On each side of a pipe crawler, one of these joins the foot of a scissor lift to the hull's lid, in sewage and grit. With y to the rear and z up from the middle axle, it lies on the lid's side at x 50 and takes M4 screws at y −156, −34, 104 and 176, z 42; an 8 mm shaft pivots at y 170, z 57, and a 10 mm bush slides along z 57 from y −140.5, where the fall must stop, to y −5.7, both kept by clips at x 54.2. A gear cover below reaches z 33. When the lift jams against the pipe's crown, the bush presses down with 700 N at the rear end of its travel and the pivot pulls up with 350 N; the maker needs 400 a year.

All the interfaces lie in one plane, so a flat plate does the job: 4 mm sheet, laser-cut, with only the pivot reamed. That leaves 0.2 mm of play under the clips.

The 700 N acts 28 mm behind one screw in a span of 138 mm, which makes 15.7 N m. The strip under the slot is 16.9 mm high and sees about 83 MPa. Plain 304 is enough, and passivated it stands the sewage.

The slot is 10.3 mm high for the 10 mm bush. Its front end is the stop for the fall, and its rear end has 2 mm to spare, so this rail never stops the rise. The lower edge at z 35 clears the gear cover by 2 mm. Between slot and pivot the plate drops to z 50, where 15 mm of height still keeps the stress near 80 MPa. The plate is symmetrical through its thickness but for the pivot's lead-in, which may face either way, so one cut serves both sides.

The part in CadQuery (millimetres):

```python
"""Lower rail, drawn flat: x runs to the rear and y up, both from the middle axle; z is the thickness."""

from math import cos, radians, sin
import cadquery as cq

CLEAR = {2: 2.4, 2.5: 2.9, 3: 3.4, 4: 4.5, 5: 5.5}
LEAD_IN = 0.4


def polar(r, angle):
    return r * cos(radians(angle)), r * sin(radians(angle))


TYRE_D = 210
AXLE_Z = TYRE_D / 2
HULL_Z = (-33, 37)
LID_T = 10
LID_TOP = HULL_Z[1] + LID_T
PLATE_T = 4
PIN_D = 8
ARM = 160
KINK = 10
UPPER_ANGLE, FOLDED_ANGLE, RAISED_ANGLE = 25, 4, 46.7  # of the upper arms: 200 mm of lift from folded to raised
FOOT_PIVOT = (170, 162)  # to the rear of the middle axle, and up from the ground
LOWER_SLIDER = [FOOT_PIVOT[0] - polar(2 * ARM, a + KINK)[0] for a in (FOLDED_ANGLE, UPPER_ANGLE, RAISED_ANGLE)]
SLOT_W = 10.3
LOWER_SLOT = (LOWER_SLIDER[0], LOWER_SLIDER[2] + 2)
RAIL_Y, RAIL_Z = (-166, 184), (35, 66)
RAIL_SCREWS = [(y, HULL_Z[1] + LID_T / 2) for y in (-156, -34, 104, 176)]


def plate(corners, radius, holes, slot):
    """A laser-cut plate with rounded corners, clearance holes for M4, and a slider's slot (ends, height)."""
    (start, end), height = slot
    return (
        cq.Workplane("XY")
        .polyline(corners)
        .close()
        .extrude(PLATE_T)
        .edges("|Z")
        .fillet(radius)
        .pushPoints(holes)
        .circle(CLEAR[4] / 2)
        .cutThruAll()
        .pushPoints([((start + end) / 2, height)])
        .slot2D(end - start + SLOT_W, SLOT_W)
        .cutThruAll()
    )


(front, rear), (low, high), waist = RAIL_Y, RAIL_Z, LID_TOP + 3
corners = [(front, low), (rear, low), (rear, high), (FOOT_PIVOT[0] - 14, high), (FOOT_PIVOT[0] - 30, waist), (LOWER_SLIDER[2] + 28, waist),
           (LOWER_SLIDER[2] + 12, high), (LOWER_SLIDER[0] - 10, high), (front, high - 9)]

result = (
    plate(corners, 3, RAIL_SCREWS, (LOWER_SLOT, FOOT_PIVOT[1] - AXLE_Z))
    .faces(">Z")
    .workplane(origin=(FOOT_PIVOT[0], FOOT_PIVOT[1] - AXLE_Z, PLATE_T))
    .cskHole(PIN_D, PIN_D + 2 * LEAD_IN, 90)
)
```
